A line worker's stick pulls a rubber high-voltage plug off its bushing by a rubber eye, and this part is half of the hard core inside that eye. Two of them lie back to back, joined by two spot welds between bend and hole, buried in the rubber, and spread the pull into the plug's flat back. Measured from the plane of the core's sole, the hook's hole runs from 16.5 to 32.5 mm and is 16.5 mm wide; the rubber eye ends at 39.8 mm, narrows from 32 to 24.5 mm and is 12 mm thick. It stands on a rubber bar of the same thickness, 51.5 mm wide, which ends 14 mm from the sole. The back of the plug is a disc about 53 mm across, its outer face 4.5 mm from the sole. Rubber must cover the metal by 1 mm or more. The pair is proof loaded with 2,224 N at the hole's far end, so each takes 1,112 N. We need 200,000 a year, and they must not rust outdoors.

The pull has to turn from a narrow loop into a wide base, so I bend one plate into an L: the loop stands up and the foot lies flat. Two back to back make a T that pulls evenly.

Stainless 304 strip, 2.5 mm thick, suits a progressive die at this number. The one bend has a 4 mm inside radius, 1.6 thicknesses, which annealed strip takes easily.

The foot is 46 mm wide and 23 mm long. Square corners would reach 32.5 mm from the centre, outside the disc's radius of 26 mm, so they are cut off by 13.5 mm. Three 4.5 mm holes let the rubber key through. That leaves 828 mm², or 1.3 MPa on the bond.

The loop's sides are 3.9 mm wide at their narrowest: 1,112 / (2 × 3.9 × 2.5) = 57 MPa in plain tension. Bending round the end is worse, an estimated 215 MPa against a yield of about 230, so the proof test must confirm it. The hole's far end is rounded by 9 mm to lead the load round.

The model, in OpenSCAD:

```openscad
// Eye plate: y runs from the sole, at 0, to the loop's tip, and z from the face that meets the other plate.
// BAR_X, EYE_X, EYE_HOLE_X0, EYE_HOLE_X1 and PLATE_X are places along the pull, measured from the axis
// of the plug's cable; minus is toward the eye, and the sole lies at PLATE_X.

$fn = 96;

BAR_X = -38;
EYE_X = -63.8;
EYE_ROOT_W = 32;
EYE_TIP_W = 24.5;
EYE_HOLE = 16.5;
EYE_HOLE_ROUND = 8;
EYE_HOLE_X0 = -56.5;
EYE_HOLE_X1 = -40.5;
PLATE_T = 2.5;
PLATE_BEND_R = 4;
PLATE_W = 46;
PLATE_X = -24;
COVER = 1;
FOOT_L = 23;
FOOT_CHAMFER = 13.5;
FOOT_ROUND = 4;
FOOT_HOLE = 4.5;
FOOT_HOLES = [[-10, 14], [0, 14], [10, 14]];  // the rubber keys through them
PLATE_BEND_Y = PLATE_BEND_R + PLATE_T;
PLATE_BAR_Y = PLATE_X - BAR_X - COVER;
PLATE_TIP_Y = PLATE_X - EYE_X - COVER;
PLATE_SIDE = [[EYE_ROOT_W / 2 - COVER, PLATE_BAR_Y, 2],
              [EYE_TIP_W / 2 - COVER, PLATE_TIP_Y, 3]];
PLATE_HOLE_SIDE = [[EYE_HOLE / 2 + COVER, PLATE_X - EYE_HOLE_X1 - COVER, 2],
                   [EYE_HOLE / 2 + COVER, PLATE_X - EYE_HOLE_X0 + COVER, EYE_HOLE_ROUND + COVER]];

half = PLATE_W / 2;
eps = 0.01;

function unit(v) = v / norm(v);

// The arc of radius r that rounds the corner c between its neighbours a and b.
function arc(a, c, b, r) =
    let (u = unit(a - c),
         v = unit(b - c),
         angle = acos(u * v),
         centre = c + unit(u + v) * r / sin(angle / 2),
         start = c + u * r / tan(angle / 2) - centre,
         from = atan2(start.y, start.x),
         turn = sign(cross(v, u)) * (180 - angle),
         n = ceil($fn * abs(turn) / 360))
    [for (i = [0:n]) centre + r * [cos(from + turn * i / n), sin(from + turn * i / n)]];

// A polygon through the corners [u, v], or [u, v, radius] where they are rounded.
module outline(corners) {
    n = len(corners);
    xy = [for (c = corners) [c.x, c.y]];
    polygon([for (i = [0:n - 1])
        each is_undef(corners[i][2])
            ? [xy[i]]
            : arc(xy[(i + n - 1) % n], xy[i], xy[(i + 1) % n], corners[i][2])]);
}

// The corners of an outline that is symmetric about u = 0.
function both_sides(side) =
    concat(side, [for (i = [len(side) - 1:-1:0]) [-side[i].x, side[i].y, side[i][2]]]);

// bar, bend and foot
module bar_and_foot() {
    difference() {
        intersection() {
            rotate([90, 0, 90])
                linear_extrude(PLATE_W + 2 * eps, center = true)
                    outline([[PLATE_BAR_Y, 0], [0, 0, PLATE_BEND_Y], [0, FOOT_L], [PLATE_T, FOOT_L],
                             [PLATE_T, PLATE_T, PLATE_BEND_R], [PLATE_BAR_Y, PLATE_T]]);
            translate([0, PLATE_BAR_Y + eps, 0])
                rotate([90, 0, 0])
                    linear_extrude(PLATE_BAR_Y + 2 * eps)
                        outline(both_sides([[half, -eps],
                                            [half, FOOT_L - FOOT_CHAMFER, FOOT_ROUND],
                                            [half - FOOT_CHAMFER, FOOT_L, FOOT_ROUND]]));
        }
        for (at = FOOT_HOLES)
            translate([at.x, -eps, at.y])
                rotate([-90, 0, 0])
                    cylinder(h = PLATE_T + 2 * eps, d = FOOT_HOLE);
    }
}

module loop() {
    linear_extrude(PLATE_T)
        difference() {
            outline(both_sides(concat([[half, PLATE_BEND_Y], [half, PLATE_BAR_Y]], PLATE_SIDE)));
            outline(both_sides(PLATE_HOLE_SIDE));
        }
}

union() {
    bar_and_foot();
    loop();
}
```
